This piece sits on the back of a right hand and carries a rehabilitation glove's finger and thumb springs; 50 a year, each fitted. From a datum in the hand (X to fingertips, Y to thumb, Z outward), four post feet, 20.6 x 8.6 mm, stand at (0, 24, 22.5), (0, 1, 23.5), (-3.5, -22, 22) and (-7, -44, 20), yawed/rolled 5/5, -4/2, -8.5/0 and -14.5/-0.5 degrees; the thumb's 23 mm foot stands at (-30, 27, 17.5), yawed 71.5, rolled -17, pitched 13. M2.5 screws sit 7.2 mm either side (thumb 8.4); each foot has a 0.8 mm tongue. Under the finger posts, spring packs 7.5 x 1.48 mm swivel 10 degrees each way on 2.5 mm pins; the thumb's, 1.1 mm high, slides and swivels 20. The padded hand is 81 mm broad at X -22, 94 at X 0. Closing it loads the piece with 0.4 N m, held by 11 mm straps round the wrist and the palm; a third strap ties it to the forearm's shell.

Each shell fits one hand and only 50 are made a year, so it is filament-printed in PLA. It stands on edge in the printer, so that the strands run round the hand, the way the wall bends.

The wall is 2 mm. Low pads bring it to 2.7 mm round the strap slots, which are 12.4 x 3 mm for the 11 mm tape. Pedestals carry the posts and flare into the shell. A finger channel is 2.58 mm deep: 0.8 for the tongue, 1.48 for the pack and 0.3 of play. It is 8.6 mm wide at its waist and opens by 10 degrees each way, so the pack can swivel. A 2.8 mm hole goes 1.6 mm below its floor for the pin.

Under the thumb's pack a horn reaches 16 mm from the foot's middle towards the thumb and lengthens the guide. A band 11 mm wide runs round the index side and narrows to 9 mm as it enters the palm, and a tab on the other side takes the palm strap's far end.

CAD program (build123d, mm):

```python
"""Hand shell."""

import functools
import math
from collections import namedtuple
from build123d import *

UP = (Align.CENTER, Align.CENTER, Align.MIN)
DOWN = (Align.CENTER, Align.CENTER, Align.MAX)
PILOT_D, CLEAR_D, LEAD_IN = 2.1, 2.8, 0.3
POST_SCREW_L = 10
TIP_ROOM = 0.6
SWIVEL_FOOT = 1.6
SPREAD = 10
CROSS_SWING = 20
LEAF_W = 7.5
LEAF_T = 0.25  # the root leaf
FILM = 0.04  # room between two leaves; bare steel would bind in the short guides, so each carries a clear PTFE film
Pack = namedtuple("Pack", "count thick")
PACKS = KNUCKLE_PACK, FINGER_PACK, THUMB_PACK, CROSS_PACK = [Pack(count, 0.15) for count in (8, 7, 5, 6)]  # thin leaves bear a long preload; fewer of them lift less
KNUCKLE_H, FINGER_H, THUMB_H, CROSS_H = (pack.count * (pack.thick + FILM) - FILM for pack in PACKS)
CHANNEL_W, SLIDE_PLAY = LEAF_W + 0.5, 0.3
PEG_D = 2.4
POST_L = 8.6
BASE_H, BASE_R = 5, 3
TONGUE_H = 0.8
Post = namedtuple("Post", "column fork gap base screws")
SLIM = Post(9, 10, 5, 20.6, 7.2)
WIDE = Post(11.4, 12, 5.8, 23, 8.4)
SLIDING_KNUCKLE, SLIDING_ROOT, SLIDING_FINGER, SLIDING_CROSS = (TONGUE_H + leaves + SLIDE_PLAY for leaves in (KNUCKLE_H, LEAF_T, FINGER_H, CROSS_H))
SEAT_FLARE = 3
HAND_SEAT, BRACKET_SEAT = (17, 3.5), (12, 1.8)
HORN, HORN_W = ((0, 0, 0), (16, 0, 1.5), (16, -2.5, 0.8), (3, -7, 0), (0, -7, 0)), 9
GUIDE_Z = 14.5
COVER_Z = GUIDE_Z + KNUCKLE_H + SLIDE_PLAY
COVER_T = 3
SEAT_Z = COVER_Z + COVER_T + SLIDING_FINGER  # a ring post above the finger's axis
KNUCKLE_DROP = 21.5  # the wearer's knuckle below its post
OUTER_POST_BACK = 7
Finger = namedtuple("Finger", "name at yaw roll reach phalanges pose bores ring post tails preloads bar lean")
INDEX = Finger("Index", (0, 24, 22.5), 5, 5, 30, (43.5, 22.5, 28), (5, 5, 10), (11.4, 10.4, 9.8), (31, 25, 15), 14.5, (8, 32, 6), (28, 20, 36), None, 0)
MIDDLE = Finger("Middle", (0, 1, 23.5), -4, 2, 32, (47, 25.5, 28.5), (5, 5, 10), (11.8, 10.4, 9.8), (33, 27, 16), 17, (7, 35, 11), (31, 21, 42), 49, 5)
THIRD = Finger("Third", (-3.5, -22, 22), -8.5, 0, 30, (44.5, 22, 25.5), (5, 9, 10), (10.4, 9.6, 8.8), (30, 25, 15), 16.5, (6, 35, 6), (28, 20, 38), 46, 10)
LITTLE = Finger("Little", (-7, -44, 20), -14.5, -0.5, 24, (37, 18, 21), (5, 9, 10), (9.2, 8.4, 7.6), (26, 22, 13), 13, (12, 33, 6), (17, 14, 24), 39, 6)
FINGERS = (INDEX, MIDDLE, THIRD, LITTLE)
BRACKET = Pos(-30, 27, 17.5) * Rot(0, 0, 71.5) * Rot(-17, 0, 0) * Rot(0, 13, 0)
SHELL_WALL = 2
HAND_ROWS = ((-64, -44, 24, -21, 15), (-45, -45.5, 30, -22, 15), (-22, -48, 37, -21, 14.5), (0, -56.5, 41.5, -19, 14), (18, -61, 42, -18, 13.5))
HAND_FULL = 2.6
HAND_PLAN = ((-54, -1, 40), (-49, 17, 20), (-43, 28, 5), (-24, 33.5, 40), (2, 35, 0), (2, 45, 0), (13, 45, 0),
             (8, 2, 60), (1, -42, 0), (-1, -60, 0), (-42, -60, 0), (-56, -38, 8), (-56.5, -22, 30))
HAND_EDGE_Z = -2
THUMB_NOTCH = ((-60, 20, 0), (2, 20, 0), (2, 50, 0), (-60, 50, 0)), 4.5  # its outline, and the height of its rim
PALM_PLAN = ((2, 45, 0), (2, 12, 8), (-25, 8, 4), (-25, -3, 4), (9, -3, 6), (13, 45, 0))
PALM_RAKE = 0.25  # the band leans away from the thumb
PALM_TAB = ((-20.5, -37, 3), (-20.5, -60, 0), (-1, -60, 0), (-1, -37, 3))
STRAP_W, STRAP_T, STRAP_SLOT = 11, 1, (12.4, 3)
PAD_H, PAD_RIM = 0.7, 3  # a low pad strengthens a slot
STRAP_STEP = SHELL_WALL + PAD_H + STRAP_T + 1.2  # between the two layers round a slot's bar
HOOK = ((0, 90, STRAP_T, 0), (3, 90, STRAP_T, 0))
PALM_STRAP_X = -10.5
PALM_STRAP = ((3.5, -16.6), (-4, -16.9), (-10.5, -17.2), (-28, -16.8), (-35.5, -14.6), (-42.5, -11.8))
STRAP_LAP = STRAP_T + 0.15  # between two layers that grip
PALM_TAIL = (16, -21)  # the outer end of the palm strap runs on to here, to be held and let out
WRIST_STRAP_AT = Pos(-42.1, 16.7, 8) * Rot(0, 0, 143) * Rot(0, 20, 0) * Rot(15.5, 0, 0)
WRIST_STRAP = ((15.1, -54.5, 7, -24), (1.8, -48.5, 11.8, -24.5), (8.4, -55, 11.8, -39), (27.5, -45, 11.8, 15.5), (4.9, -73, 11.8, 36.5),
               (4.4, -57, 3.5, 1), (20.1, 0, 0, 0))
WRIST_TAILS = (((12.5, 57, 13, -1), (5.7, 73, 13, -36.5), (4.5, 45, 13, -15.5), (10, 0, 0, 0)),  # they come up through the slots and close on its back
               ((8.7, 54.5, 13, 24), (5.6, 48.5, 13, 24.5), (7, 0, 0, 0)))
LINK_STRAP_AT = Pos(0, -5.5, 10.5) * Rot(16, 0, 0)
LINK_STRAP = ((-79.4, 10.8, 0), (-78.2, 11.8, 6 - STRAP_LAP), (-64, 16.2, 20 - STRAP_LAP), (-47, 11.2, 4.2), (-49, -1, 5.6),
              (-79.5, -0.5, 5), (-83, 11.5, 6), (-64, 17.4, 20), (-44, 11.6, 0))  # its ends overlap along the whole top of the loop


def corner(before, at, after, radius):
    """Start, middle and end of the arc that rounds a corner."""
    back, ahead = (before - at).normalized(), (after - at).normalized()
    half = math.radians(back.get_angle(ahead)) / 2
    return at + back * radius / math.tan(half), at + (back + ahead).normalized() * radius * (1 / math.sin(half) - 1), at + ahead * radius / math.tan(half)


def rounded(corners, closed=True):
    """A wire through corners (x, y, radius)."""
    points = [Vector(c[0], c[1]) for c in corners]
    arcs = [corner(points[i - 1], p, points[(i + 1) % len(points)], c[2]) if c[2] else (p, p, p) for i, (p, c) in enumerate(zip(points, corners))]
    edges = []
    for i, arc in enumerate(arcs):
        if corners[i][2]:
            edges.append(Edge.make_three_point_arc(*arc))
        if closed or i + 1 < len(arcs):
            edges.append(Edge.make_line(arc[2], arcs[(i + 1) % len(arcs)][0]))
    return Wire(edges)


def outline(corners, plane=Plane.XY):
    area = sum(a[0] * b[1] - a[1] * b[0] for a, b in zip(corners, [*corners[1:], corners[0]]))
    return plane * Face(rounded(corners if area > 0 else corners[::-1]))


def mirrored(half):
    """The corners of an outline from one side of it: (x, half width), with or without a radius."""
    half = [(*c, 0)[:3] for c in half]
    return [(x, -w, r) for x, w, r in half if w] + half[::-1]


def oval(plane, u0, u1, v0, v1, full=2):
    """An ellipse between those bounds, or a fuller shape where full is over 2."""
    pull, ends = (2 ** (-1 / full) - 0.5) / 0.375, [Vector(1, 0), Vector(0, 1), Vector(-1, 0), Vector(0, -1)]
    quarters = [(a, a + b * pull, b + a * pull, b) for a, b in zip(ends, ends[1:] + ends[:1])]
    poles = [[((u0 + u1 + (u1 - u0) * p.X) / 2, (v0 + v1 + (v1 - v0) * p.Y) / 2) for p in quarter] for quarter in quarters]
    return plane * Face(Wire([Edge.make_bezier(*quarter) for quarter in poles]))


def limb(rows, inset=0, full=2):
    """A smooth body along X through rows (x, y0, y1, z0, z1), less a skin of that depth."""
    with BuildPart() as body:
        loft([oval(Plane.YZ.offset(x), y0 + inset, y1 - inset, z0 + inset, z1 - inset, full) for x, y0, y1, z0, z1 in rows])
    return body.part


def spot(place, x=0, y=0, z=0):
    return (place * Pos(x, y, z)).position


def way(place, x=0, y=0, z=0):
    return spot(place, x, y, z) - place.position


def hole(place, d, depth, lead=LEAD_IN):
    """A hole down from a place, with its lead-in."""
    with Locations(place):
        Cylinder(d / 2, depth, align=DOWN, mode=Mode.SUBTRACT)
        Cone(d / 2, d / 2 + lead, lead, align=DOWN, mode=Mode.SUBTRACT)


Strip = namedtuple("Strip", "start steps width thick tips", defaults=[(0, 0)])


def bent(place, angle, radius, skew, share=1):
    """The strip's frame after a share of a bend of that middle radius."""
    side, turn = math.copysign(1, angle), abs(angle) * share
    drift = -radius * math.radians(turn) * math.tan(math.radians(skew))
    return place * Rot(0, 0, skew) * Pos(0, drift, side * radius) * Rot(0, -side * turn, 0) * Pos(0, 0, -side * radius) * Rot(0, 0, -skew)


def flats(strip):
    """The frame at the start of each straight run."""
    places = [strip.start]
    for run, angle, radius, skew in strip.steps[:-1]:
        places.append(bent(places[-1] * Pos(run, 0, 0), angle, radius + strip.thick / 2, skew))
    return places


def routed(corners, width=LEAF_W, thick=LEAF_T, place=Location()):
    """The strip whose middle runs through corners (x, z, middle radius)."""
    legs = [(b[0] - a[0], b[1] - a[1]) for a, b in zip(corners, corners[1:])]
    slopes = [math.degrees(math.atan2(z, x)) for x, z in legs]
    angles = [(b - a + 180) % 360 - 180 for a, b in zip(slopes, slopes[1:])] + [0]
    taken = [0] + [c[2] * math.tan(math.radians(abs(a)) / 2) for c, a in zip(corners[1:], angles)]
    steps = [(math.hypot(*leg) - taken[i] - taken[i + 1], angles[i], corners[i + 1][2] - thick / 2, 0) for i, leg in enumerate(legs)]
    return Strip(place * Pos(corners[0][0], 0, corners[0][1]) * Rot(0, -slopes[0], 0), steps, width, thick)


def reverse(strip):
    """The same strip, from its other end."""
    runs, bends = [s[0] for s in strip.steps][::-1], [s[1:] for s in strip.steps[:-1]][::-1] + [(0, 0, 0)]
    return strip._replace(start=flats(strip)[-1] * Pos(runs[0], 0, 0) * Rot(0, 0, 180), steps=[(r, *b) for r, b in zip(runs, bends)], tips=strip.tips[::-1])


def lengthened(strip, steps):
    """The strip with further steps; their first run adds to its last."""
    return strip._replace(steps=[*strip.steps[:-1], (strip.steps[-1][0] + steps[0][0], *steps[0][1:]), *steps[1:]])


Frames = namedtuple("Frames", "knuckle ring sleeve cap ring_post outer_post")
OUTER_SEAT_Z = SEAT_Z - SLIDE_PLAY  # the finger leaves lie as high over the sleeve as over the ring


@functools.cache
def frames(f):
    """The knuckle post in the hand's frame, and the rest of the finger from that post."""
    ring = Pos(f.reach, 0, -KNUCKLE_DROP) * Rot(0, f.pose[0], 0) * Pos(f.phalanges[0], 0, 0)
    sleeve = ring * Rot(0, f.pose[1], 0)
    return Frames(Pos(*f.at) * Rot(0, 0, f.yaw) * Rot(f.roll, 0, 0), ring, sleeve, sleeve * Pos(f.phalanges[1], 0, 0) * Rot(0, f.pose[2], 0),
                  ring * Pos(-f.post, 0, SEAT_Z), sleeve * Pos(f.phalanges[1] - OUTER_POST_BACK, 0, OUTER_SEAT_Z))


def beside(points, i, gap):
    """The corner i of a line, moved to its right by gap."""
    legs = [(Vector(*b) - Vector(*a)).normalized() for a, b in zip(points, points[1:])]
    back, ahead = legs[max(i - 1, 0)], legs[min(i, len(legs) - 1)]
    mitre = (back + ahead) / (1 + back.dot(ahead))
    return points[i][0] + mitre.Y * gap, points[i][1] - mitre.X * gap


def palm_strap():
    """One end comes out of its slot and closes on the strap's back as far as the other slot; the second end closes on it all the way, and ends in a tail."""
    turn, bend = STRAP_T * 1.5, 7
    back = [beside(PALM_STRAP, i, -gap) for i, gap in enumerate((STRAP_STEP, STRAP_STEP, STRAP_LAP, STRAP_LAP, STRAP_STEP, STRAP_STEP))]
    radii, hollow = (turn, bend, bend, bend, bend, turn), (0, -1, 1, 1, -1, 0)
    tip = [a + (b - a) * 0.75 for a, b in zip(*back[-2:])]
    first = [(*p, r) for p, r in zip(back[:-1], radii)] + [(*tip, 0)]
    second = [(*beside(back, i, -STRAP_LAP), radii[i] - hollow[i] * STRAP_LAP if i else bend) for i in range(len(back))]
    corners = [*first[::-1], *[(*p, r) for p, r in zip(PALM_STRAP, radii)], *second[::-1], (*PALM_TAIL, 0)]
    return routed(corners, STRAP_W, STRAP_T, Pos(PALM_STRAP_X, 0, 0) * Rot(0, 0, 90))


def wrist_strap():
    run = Strip(WRIST_STRAP_AT, WRIST_STRAP, STRAP_W, STRAP_T)
    for tail in WRIST_TAILS:
        run = reverse(lengthened(run, (*HOOK, *tail)))
    return run


def link_strap():
    return routed(LINK_STRAP, STRAP_W, STRAP_T, LINK_STRAP_AT)


def slots(strap, rows, full=2, place=Location(), only=slice(None)):
    """Where a strap turns through a shell: places in the middle of its wall, whose Z points straight out."""
    wall, places = limb(rows, (SHELL_WALL - PAD_H) / 2, full), []
    turns = [place * at for i, at in enumerate(flats(strap)[1:-1], 1) if min(abs(strap.steps[k][1]) for k in (i - 1, i)) > 70 and strap.steps[i][0] < 4]
    for at in turns[only]:
        middle, normal = min(wall.find_intersection_points(Axis(at.position, way(at, 1))), key=lambda hit: (hit[0] - at.position).length)
        places.append(Location(Plane(middle, x_dir=way(at, y=1).cross(normal), z_dir=normal)))
    return places


def slot_shape(place, grown=0):
    with BuildSketch(Plane(place)) as shape:
        RectangleRounded(STRAP_SLOT[1] + 2 * grown, STRAP_SLOT[0] + 2 * grown, 0.9 + grown / 2)
    return shape.sketch


def slot_pads(places, rows, full=2):
    with BuildPart(mode=Mode.PRIVATE) as pads:
        for at in places:
            loft([slot_shape(at * Pos(0, 0, z), PAD_RIM + SHELL_WALL / 2 - z) for z in (-2.5 * SHELL_WALL, 1.5 * SHELL_WALL)])
        add(limb(rows, -PAD_H, full), mode=Mode.INTERSECT)
    add(pads.part)


def slot_cuts(places):
    for at in places:
        extrude(slot_shape(at), 2.5 * SHELL_WALL, both=True, mode=Mode.SUBTRACT)


def footprint(size, place=Location(), grown=0, narrowed=0):
    with BuildSketch(Plane(place)) as shape:
        RectangleRounded(POST_L + 2 * grown, size.base - 2 * narrowed, BASE_R + grown * 0.8)
    return shape.sketch


def seat(place, depth, flare=SEAT_FLARE, narrowed=0, size=SLIM):
    """A pedestal for a post, flaring into the shell below it."""
    loft([footprint(size, place * Pos(0, 0, -depth * share), flare * share ** 2.5, narrowed * share ** 2) for share in (0, 0.35, 0.7, 1)])


def channel(floor, height, plan):
    """A way for leaves, with an outline of (x, half width)."""
    extrude(outline(mirrored(plan), Plane(floor)), height, mode=Mode.SUBTRACT)


SEAT_REACH = POST_L / 2 + SEAT_FLARE
STRAIGHT = ((-SEAT_REACH, CHANNEL_W / 2), (SEAT_REACH, CHANNEL_W / 2))


def waisted(swing):
    """The outline of a channel in which leaves turn by so many degrees each way."""
    return [(x, CHANNEL_W / 2 + SLIDE_PLAY + abs(x) * math.tan(math.radians(swing))) for x in (-SEAT_REACH, 0, SEAT_REACH)]


def pilots(place, size, thread=POST_SCREW_L - BASE_H):
    for y in (-size.screws, size.screws):
        hole(place * Pos(0, y, 0), PILOT_D, thread + TIP_ROOM)


def seat_cuts(place, depth, plan=STRAIGHT, peg=0, size=SLIM):
    """The leaves' channel and the post's two screw holes; peg: where along the channel the leaves are held."""
    floor = place * Pos(0, 0, -depth)
    channel(floor, depth + 1, plan)
    pilots(place, size)
    if peg:
        with BuildPart(mode=Mode.PRIVATE) as pin:
            Cylinder(PEG_D / 2, depth - 0.1, align=UP)
            chamfer(pin.edges().sort_by(Axis.Z)[-1], LEAD_IN)
        add(floor * Pos(peg, 0, 0) * pin.part)


def swivel_seat(place, depth, swing):
    seat_cuts(place, depth, waisted(swing))
    hole(place * Pos(0, 0, -depth), CLEAR_D, SWIVEL_FOOT)


with BuildPart(mode=Mode.PRIVATE) as extent:
    extrude(outline(HAND_PLAN, Plane.XY.offset(HAND_EDGE_Z)), 30, dir=(0, 0, 1))
    for plan, rake in ((PALM_PLAN, PALM_RAKE), (PALM_TAB, 0)):
        extrude(outline(plan, Plane.XY.offset(HAND_EDGE_Z)), 30, dir=(rake, 0, -1))
    extrude(outline(THUMB_NOTCH[0], Plane.XY.offset(THUMB_NOTCH[1])), HAND_EDGE_Z - THUMB_NOTCH[1], mode=Mode.SUBTRACT)
places = [*slots(wrist_strap(), HAND_ROWS, HAND_FULL), *slots(palm_strap(), HAND_ROWS, HAND_FULL), *slots(link_strap(), HAND_ROWS, HAND_FULL, only=slice(1))]
with BuildPart() as shell:
    add(limb(HAND_ROWS, 0, HAND_FULL))
    slot_pads(places, HAND_ROWS, HAND_FULL)
    add(extent.part, mode=Mode.INTERSECT)
    for f in FINGERS:
        seat(frames(f).knuckle, *HAND_SEAT, narrowed=1)
    seat(BRACKET, *BRACKET_SEAT, size=WIDE)
    extrude(BRACKET * Pos(0, 0, -SLIDING_CROSS) * outline(HORN, Plane.XZ), HORN_W / 2, both=True)
    add(limb(HAND_ROWS, SHELL_WALL, HAND_FULL), mode=Mode.SUBTRACT)
    for f in FINGERS:
        swivel_seat(frames(f).knuckle, SLIDING_KNUCKLE, SPREAD)
    seat_cuts(BRACKET, SLIDING_CROSS, waisted(CROSS_SWING), size=WIDE)
    slot_cuts(places)

result = shell.part
```
